In a fibre printer's feeder this part presses a 623 bearing (4 mm wide) against a soft 14 mm wheel, and lets a thumb pushing toward −y open the nip by 1 mm with at most 35 N. From an origin on the wheel's axis at the motor's face, z along the shaft, it turns on a sleeve 4.55 mm across at (15.5, 15.5), between faces at z 5 and 16; the shut bearing's centre is (12, 0, 10.5), a stop faces +x at x 9, y −12 to −6, and a 7.5 mm spring pushes toward +y from (−13, −11.5, 10.5) with 30 N at 23 mm, 6 N/mm. The strand enters toward −y along x 6.8, z 10.5 through an M5 fitting (4 mm of thread) held here; below x −18 room is free to x −50 and z 30, the air is 50 °C, and 600 are needed a year.

The spring acts 28.5 mm from the pivot and the bearing 15.5 mm, so once a strand lifts the lever off its stop, the nip gets 30 × 28.5 / 15.5 = 55 N. An L-shaped lever milled from 6061-T6 carries that easily.

- **Thickness:** 10.8 mm leaves 0.1 mm to each face.
- **Leg:** a 4.4 mm slot gives the bearing 0.2 mm on each side. Its 3.2 mm cheeks hold a 3 mm pin in a 2.98 mm press hole. The leg's inner face, at x 9, meets the stop.
- **Arm:** it starts at y 10, 3 mm clear of the wheel. It has an 8 mm spring pocket, 1.5 mm deep, and the M5 inlet, tapped 6 mm deep.
- **Paddle:** 16 mm wide, out to x −34, with its middle 41.5 mm from the pivot. Opening the nip by 1 mm squeezes the spring 1.8 mm more, to 41 N, so the thumb needs 41 × 28.5 / 41.5 = 28 N. It rises 9 mm above the arm, which makes a face 19.8 mm tall for the thumb.

The part in OpenSCAD (millimetres):

```openscad
// Fibre lever.

$fn = 96;

NEMA17 = 31;
PINCH_PIN = 3;
PRESS = 0.02;
FITTING_THREAD = 5;
FITTING_DEPTH = 6;
FEEDER = 42;
FEEDER_TOP = 16;
STRAND_X = 6.8;
STRAND_Z = 10.5;
LEVER_PIVOT = [NEMA17 / 2, NEMA17 / 2];
SPRING_X = -13;
SPRING_L = 23;
FEEDER_BASE = 5;
JAW = 10;  // block and lever stand JAW from the wheel's axis
LEVER_FACE = 9;
PIVOT_BORE = 4.6;
SPRING_SEAT = 8;
TYRE_D = 14;  // the fibre is fed by a soft tyre
PINCH_D = 10;
FIBRE_IDLER_X = (TYRE_D + PINCH_D) / 2;
LEVER_Z = [FEEDER_BASE + 0.1, FEEDER_TOP - 0.1];
PADDLE_H = 9;

half = FEEDER / 2;
paddle = [-34, -18];
eps = 0.01;

function spot(p) = [p[0], p[1]];
function unit(v) = v / norm(v);

// The points of one corner: the corner itself, or an arc of radius p[2].
function corner(before, p, after) =
    len(p) == 2 ? [p] :
    let (
        r = p[2],
        a = unit(spot(before) - spot(p)),
        b = unit(spot(after) - spot(p)),
        half_angle = acos(a * b) / 2,
        centre = spot(p) + unit(a + b) * r / sin(half_angle),
        first = spot(p) + a * r / tan(half_angle) - centre,
        last = spot(p) + b * r / tan(half_angle) - centre,
        start = atan2(first[1], first[0]),
        turn = atan2(cross(first, last), first * last),
        steps = ceil($fn * abs(turn) / 360)
    )
    [for (i = [0 : steps]) centre + r * [cos(start + turn * i / steps), sin(start + turn * i / steps)]];

// A sketch through points [u, v], or [u, v, r] for a rounded corner.
module outline(points) {
    n = len(points);
    polygon([for (k = [0 : n - 1])
        each corner(points[(k + n - 1) % n], points[k], points[(k + 1) % n])]);
}

module window(u0, u1, v0, v1, r = 0) {
    outline([for (p = [[u0, v0], [u1, v0], [u1, v1], [u0, v1]]) r > 0 ? [p[0], p[1], r] : p]);
}

// Extrudes a sketch in (x, y) from one height to another.
module pad(start, end) {
    translate([0, 0, start]) linear_extrude(height = end - start) children();
}

// A round bore along y, centred on at = [x, z].
module bore_y(start, end, d, at) {
    translate([at[0], start, at[1]]) rotate([-90, 0, 0]) cylinder(d = d, h = end - start);
}

module feeder_lever(idler_x) {
    strand = [STRAND_X, STRAND_Z];
    slot = 4.4;
    slot_end = 6;
    inlet = 2.5;

    difference() {
        pad(LEVER_Z[0], LEVER_Z[1])
            outline([
                [-half, JAW, 2],
                [LEVER_FACE, JAW, 2],
                [LEVER_FACE, 0.5 - JAW],
                [half - 2, 0.5 - JAW, 3],
                [half, half, 4],
                [-half, half, 2]
            ]);
        pad(STRAND_Z - slot / 2, STRAND_Z + slot / 2) window(0, half, -JAW, slot_end);  // for the pinch bearing
        pad(FEEDER_BASE, FEEDER_TOP) {
            translate([idler_x, 0]) circle(d = PINCH_PIN - PRESS);
            translate(LEVER_PIVOT) circle(d = PIVOT_BORE);
        }
        bore_y(slot_end, half + eps, inlet, strand);
        bore_y(half - FITTING_DEPTH, half + eps, FITTING_THREAD, strand);
        bore_y(JAW - eps, SPRING_L / 2, SPRING_SEAT, [SPRING_X, STRAND_Z]);
    }
}

union() {
    feeder_lever(FIBRE_IDLER_X);
    pad(LEVER_Z[0], LEVER_Z[1] + PADDLE_H) window(paddle[0], paddle[1], JAW, half, 2);
    pad(LEVER_Z[0], LEVER_Z[1]) window(-half, paddle[1], JAW, half);
}
```
